Cable lugs on a truck's power panel are bolted to insulating posts. This is the threaded terminal that is moulded into the top of a post.

Heights are from the face that the lugs sit on:
- The post's moulded top lies 1 mm below that face and is 18 mm across.
- Thread M6. The stack on it is up to 15.5 mm of lugs and bars, two washers of 1.6 mm and a 5.2 mm nut.
- A second metal part in the post, at another potential, begins 12 mm below the face. Keep at least 1.5 mm of solid moulding between them.
- A cable may pull sideways with 200 N, 10 mm above the face.
- It must not turn or pull out when the nut is tightened.
- Current passes from lug to lug; the terminal clamps them, and must not rust.
- Quantity: 6,000 a year

Brass C260 doesn't rust, and it is ductile enough to be headed cold. At 6,000 a year that beats turning, which would cut most of a 12 mm bar into swarf.

The wire is 5.35 mm, the size from which an M6 thread is rolled. A collar 12 mm across and 2.5 mm thick is upset from it. That takes 12.6 mm of wire, or 2.4 diameters. The collar's top stands 1 mm proud of the moulding, so the lugs clamp on metal, and the rest of it is sunk in the post. The nut squeezes the lugs against the collar, so tightening it doesn't draw the stud out of the moulding.

Above the face the stud is 26.5 mm long. The full stack takes 23.9 mm. The thread stops 1 mm short of the collar. A 200 N pull bends the thread's core to about 170 MPa, which cold-worked brass stands.

Below the collar a 7.5 mm root, with a diamond knurl against turning and pulling out, ends 10 mm down and leaves 2 mm of moulding.

CAD program (build123d, mm):

```python
"""Terminal stud."""

from build123d import *

UP = (Align.CENTER, Align.CENTER, Align.MIN)
DOWN = (Align.CENTER, Align.CENTER, Align.MAX)
M6 = (6, 1, 5)
STUD_WIRE, STUD_COLLAR, STUD_COLLAR_T, STUD_ROOT, STUD_NECK = 5.35, 12, 2.5, 7.5, 1  # moulded in
STUD_L = 26.5
length = STUD_L

# the root's diamond knurl is drawn plain
with BuildPart() as stud:
    Cylinder(STUD_COLLAR / 2, STUD_COLLAR_T, align=DOWN)
    Cylinder(STUD_WIRE / 2, STUD_COLLAR_T + STUD_ROOT, align=DOWN)
    Cylinder(STUD_WIRE / 2, length, align=UP)
    with Locations((0, 0, STUD_NECK)):
        Cylinder(M6[0] / 2, length - STUD_NECK, align=UP)

result = stud.part
```
